In a wall clock with a display of turning gears, this is the middle wheel. It passes the drive on to others and carries an ornamental wheel in front.

Heights are from its underside. Three 48-tooth wheels, module 1.6, 20° pressure angle, mesh with it at 76.8 mm centres, teeth at 0 to 5.5 mm. All turn at 1.04 rpm, with at most 4.8 N mm on this wheel.

It runs on a fixed brass sleeve that tapers from 10.8 mm at its flange to 10.4 at the front, 19.5 mm long. A 16 mm washer closes the front end; leave about 0.5 mm of float.

The ornamental wheel has a 17.25 mm bore, 4 mm deep, with a flat 7.8 mm from the axis. Its back sits at 15 mm.

A 4.2 mm stub on the plate behind stands 14 mm off the axis and reaches up to 4.4 mm. The wheel shows through the ornamental one and should look like bronze. 3,000 a year.

Equal speed with 48-tooth neighbours means 48 teeth here too. The teeth are thinned for 0.4 mm of backlash, which leaves room for paint. I mould the wheel in ABS and paint it bronze: the load is small, and one shot makes teeth, hub and decoration together.

The middle has to rise 15 mm to carry the front wheel. I make that rise a stepped cone, five steps of about 2.3 mm starting at radius 24, because part of it shows through the front wheel. It is hollow behind, which avoids a thick lump that would sink in cooling and clears the stub on the plate.

The bore follows the sleeve's taper with 0.25 mm of play, and the same taper lets the core pull out. Gear and neck are 19 mm long, so 0.5 mm of float remains.

The neck is 17 mm across and 4 high, with a flat 7.7 mm from the axis that turns the front wheel.

CAD program (FreeCAD, mm):

```python
"""Centre gear."""

import FreeCAD as App
import Part
from FreeCAD import Vector
from math import acos, cos, degrees, pi, radians, sin, tan

MODULE = 1.6
PRESSURE = 20
BACKLASH = 0.4
FACE_W = 5.5
WEB = 1.8
SEAT_DRAFT = 0.6
CENTRE = 48
PLAY = 0.25
STEPS, STEP_R, STEP_IN, CONE_H = 5, 24, 2.4, 15
SLEEVE_D = 10.4
NECK_D = 17
NECK_FLAT = 7.7
WHEEL_HUB_H = 4
CENTRE_H = CONE_H + WHEEL_HUB_H
SLEEVE_FOOT = SLEEVE_D + 0.4  # tapered like the gear's drafted bore


def polar(r, angle, z):
    return Vector(r * cos(radians(angle)), r * sin(radians(angle)), z)


def turned(*points):
    """A round piece from its closed half section."""
    section = [Vector(r, 0, z) for r, z in points]
    face = Part.Face(Part.makePolygon(section + section[:1]))
    return face.revolve(Vector(0, 0, 0), Vector(0, 0, 1), 360)


def tooth_outline(teeth, relief, z):
    """Teeth whose flanks are arcs close to the involute, all faces set back by relief."""
    pitch, step = MODULE * teeth / 2, 360 / teeth
    base, root, tip = pitch * cos(radians(PRESSURE)), pitch - 1.25 * MODULE - relief, pitch + MODULE - relief

    def half(r):
        involute = [tan(a) - a for a in (radians(PRESSURE), acos(min(1, base / r)))]
        return degrees((pi * MODULE - BACKLASH) / 4 / pitch - relief / r + involute[0] - involute[1])

    edges = []
    for i in range(teeth):
        a = i * step
        foot_1, foot_2 = polar(root, a - half(root), z), polar(root, a + half(root), z)
        tip_1, tip_2 = polar(tip, a - half(tip), z), polar(tip, a + half(tip), z)
        next_foot = polar(root, (i + 1) % teeth * step - half(root), z)
        edges += [
            Part.Arc(foot_1, polar(pitch, a - half(pitch), z), tip_1).toShape(),
            Part.LineSegment(tip_1, tip_2).toShape(),
            Part.Arc(tip_2, polar(pitch, a + half(pitch), z), foot_2).toShape(),
            Part.LineSegment(foot_2, next_foot).toShape(),
        ]
    return Part.Wire(edges)


def toothed_rim(teeth):
    """The rim with its drafted teeth, and its inner radius."""
    inner = MODULE * teeth / 2 - 3 * MODULE
    sections = [tooth_outline(teeth, z * tan(radians(SEAT_DRAFT)), z) for z in (0, FACE_W)]
    rim = Part.makeLoft(sections, True, True).cut(
        turned((0, 0), (inner + 0.2, 0), (inner, (FACE_W - WEB) / 2), (inner, (FACE_W + WEB) / 2),
               (inner + 0.5, FACE_W), (0, FACE_W))
    )
    return rim, inner


def centre_bore():
    return turned((0, 0), ((SLEEVE_FOOT + PLAY) / 2, 0), ((SLEEVE_D + PLAY) / 2, CENTRE_H), (0, CENTRE_H))


rim, inner = toothed_rim(CENTRE)
low, hub = (FACE_W - WEB) / 2, SLEEVE_D / 2 + WEB + 0.2
rise = (CONE_H - low - WEB) / STEPS
stairs = [q for i in range(STEPS) for q in ((STEP_R - i * STEP_IN, low + WEB + i * rise),
                                            (STEP_R - i * STEP_IN - 0.4, low + WEB + (i + 1) * rise))]
cone = turned((0, 0), (hub, 0), (hub + 0.2, CONE_H - WEB), (STEP_R - STEPS * STEP_IN - 0.5, CONE_H - WEB),
              (STEP_R - 0.5, low), (inner + 1, low), (inner + 1, low + WEB), *stairs, (0, CONE_H))

# neck with a flat for the open wheel
draft = WHEEL_HUB_H * tan(radians(SEAT_DRAFT))
flat_side = Part.Face(Part.makePolygon([
    Vector(-NECK_D, -NECK_D, CONE_H),
    Vector(NECK_FLAT, -NECK_D, CONE_H),
    Vector(NECK_FLAT - draft, -NECK_D, CENTRE_H),
    Vector(-NECK_D, -NECK_D, CENTRE_H),
    Vector(-NECK_D, -NECK_D, CONE_H),
])).extrude(Vector(0, 2 * NECK_D, 0))
neck = Part.makeCone(NECK_D / 2, NECK_D / 2 - draft, WHEEL_HUB_H, Vector(0, 0, CONE_H)).common(flat_side)

result = rim.fuse(cone).fuse(neck).cut(centre_bore())
Part.show(result)
```
